- Drives, or returns, a toothed belt: HTD 3M, 3 mm pitch, 20 mm wide. One turn must move the belt 75 mm.
- Sits on an 11.98 mm shaft with a 4 x 4 x 14 mm key, bonded. A 15 mm collar on the shaft stops it 12 mm from the belt's centre line; on the other side a bearing begins at 12.5 mm.
- At each end it carries a separate guide ring for the belt, 19 mm bore and 1.2 mm thick, pressed on.
- The finished set passes a 28 mm bore.
- Belt thrust up to 134 N, reversing, with no play allowed.
- Indoors, light dust. 900 a year.

75 mm a turn at 3 mm pitch means 25 teeth and an outside diameter of 23.1 mm. Bar with this tooth form can be bought, so each pulley is sawn from toothed aluminium bar, turned at both ends, reamed and broached. No teeth have to be cut. The load suits aluminium: 134 N over the 12 teeth in mesh on half a turn is 11 N a tooth.

The toothed part is 21 mm long, 1 mm more than the belt. Beyond it, 1.5 mm bosses of 19.05 mm take the guide rings with 0.05 mm of interference. The whole is 24 mm long and stops on the shaft's collar, 0.5 mm clear of the bearing opposite.

The keyway reaches 7.8 mm from the axis. That leaves about 2.4 mm between it and the tooth grooves, and 1.5 mm in the bosses. The 12 mm bore is reamed to H7 for the bond.

The model, in build123d:

```python
"""Pulley."""

import math
from build123d import *

LEAD_IN = 0.3
BELT_PITCH = 3
BELT_CORD = 0.38
GROOVE_H, GROOVE_R, TIP_R = 1.25, 0.95, 0.22
TEETH = 25
LEAD = TEETH * BELT_PITCH
PULLEY_R = LEAD / (2 * math.pi) - BELT_CORD
PULLEY_W, PULLEY_L, PULLEY_BORE = 21, 24, 12
FLANGE_BORE = 19
FLANGE_TIGHT = 0.05
KEY_W = 4
KEYWAY_TO = 7.8
DOWN = (Align.CENTER, Align.CENTER, Align.MAX)


def face_at(axis, at, outward=1):
    """Gives the place of a hole (u, v) in the face at that coordinate, its z pointing out of the piece."""
    plane = {"x": Plane.YZ.offset(at), "y": Plane.XZ.offset(-at), "z": Plane.XY.offset(at)}[axis]
    over = (outward < 0) != (axis == "y")
    return lambda u, v: plane.location * Pos(u, v) * Rot(180 * over, 0, 0)


def holes(face, points, d, depth, mouth=0):
    """Plain holes in the piece being built, countersunk at 90 degrees to the mouth's diameter."""
    with Locations(*(face(*p) for p in points)):
        Cylinder(d / 2, depth, align=DOWN, mode=Mode.SUBTRACT)
        if mouth:
            Cone(d / 2, mouth / 2, (mouth - d) / 2, align=DOWN, mode=Mode.SUBTRACT)


def pulley_section():
    with BuildSketch() as section:
        Circle(PULLEY_R)
        with PolarLocations(PULLEY_R, TEETH, start_angle=180):
            SlotOverall(2 * GROOVE_H, 2 * GROOVE_R, mode=Mode.SUBTRACT)
        fillet([v for v in section.vertices() if math.hypot(v.X, v.Y) > PULLEY_R - 0.01], TIP_R)
    return section.sketch


with BuildPart() as piece:
    Cylinder((FLANGE_BORE + FLANGE_TIGHT) / 2, PULLEY_L)
    chamfer(piece.edges().filter_by(GeomType.CIRCLE), LEAD_IN)
    extrude(pulley_section(), PULLEY_W / 2, both=True)
    for way in (-1, 1):
        holes(face_at("z", way * PULLEY_L / 2, way), [(0, 0)], PULLEY_BORE, PULLEY_L, PULLEY_BORE + 2 * LEAD_IN)
    Box(KEYWAY_TO, KEY_W, PULLEY_L, align=(Align.MIN, Align.CENTER, Align.CENTER), mode=Mode.SUBTRACT)

result = piece.part
```
